A mower's cutting deck hangs on a vertical lift rod; this piece links the two. Heights count from the deck's flat top, and y runs rearward from the rod's axis at mid-height.

The rod is 19 mm in diameter and ends at height 6. A 6 mm stainless pin crosses it at height 11, with 24.5 mm between its head and its clip. As the deck rises and falls on its swinging links, the pin shifts relative to it from y -3.7 to +14.1. The lift must neither push nor drag the deck fore or aft.

Two bosses in the deck take 4.2 mm tapping screws at y -16.5 and 26.5; their heads are 8 wide and 3.5 high. The lift pulls with 250 N at most. Damp air and grass dust reach it. 60,000 a year.

The rod needs support on both sides, so a strip is bent to a U: 24 mm wide to suit the pin, with 20 mm inside for the 19 mm rod. At this volume a progressive die makes it from 2 mm DC01. Zinc plating protects it, and keeps the stainless pin from galling as it would on bare stainless.

A slot 6.1 mm wide in each ear lets the pin's centre travel from -4.5 to 14.5, a little past both ends of its path. The deck's fore-and-aft position is then left to its links.

The pull bears on the strip above the slot, 4.95 mm high. Taken as a simple beam: 125 N x 25.1 / 4 / 8.2 mm³ = 96 MPa.

The floor holds two 4.6 mm screw holes. With a 2 mm floor, the screw heads end at height 5.5 and the rod passes over them. Toward its ends the ears slope down to 6 mm.

CAD program (CadQuery, mm):

```python
"""Lift bracket."""

import cadquery as cq

BIG = (9, 3.36, 4.6)
LINK_PIN = 6
BRACKET_T = 2
BRACKET_W = 24
BRACKET_EAR = 8
LIFT_PIN = 11
LIFT_SLOT = (-4.5, 14.5)
LIFT_BASE = (-23, 33)
LIFT_SCREWS_Y = (-16.5, 26.5)


def u_bracket(side_view, screws):
    """A strip bent to a U on an inside radius of one thickness; side_view is the outline of its ears."""
    t = BRACKET_T
    body = (
        cq.Workplane("YZ")
        .polyline(side_view)
        .close()
        .extrude(BRACKET_W / 2, both=True)
        .edges("|X and >Z")
        .fillet(5)
        .edges("|Y and <Z")
        .fillet(2 * t)
    )
    channel = (
        cq.Workplane("XY")
        .box(BRACKET_W - 2 * t, 100, 60, centered=(True, True, False))
        .edges("|Y and <Z")
        .fillet(t)
        .translate((0, 0, t))
    )
    holes = (
        cq.Workplane("XY", origin=(0, 0, -1))
        .pushPoints([(0, y) for y in screws])
        .circle(BIG[2] / 2)
        .extrude(t + 2)
    )
    return body.cut(channel).cut(holes)


LIFT_EAR = [
    (LIFT_BASE[1], 0),
    (LIFT_BASE[1], 6),
    (LIFT_BASE[1] - 10, LIFT_PIN + BRACKET_EAR),
    (LIFT_BASE[0] + 10, LIFT_PIN + BRACKET_EAR),
    (LIFT_BASE[0], 6),
    (LIFT_BASE[0], 0),
]
PIN_HOLE = LINK_PIN + 0.1

slot = (
    cq.Workplane("YZ", origin=(0, sum(LIFT_SLOT) / 2, LIFT_PIN))
    .slot2D(LIFT_SLOT[1] - LIFT_SLOT[0] + PIN_HOLE, PIN_HOLE)
    .extrude(BRACKET_W, both=True)
)

result = u_bracket(LIFT_EAR, LIFT_SCREWS_Y).cut(slot)
```
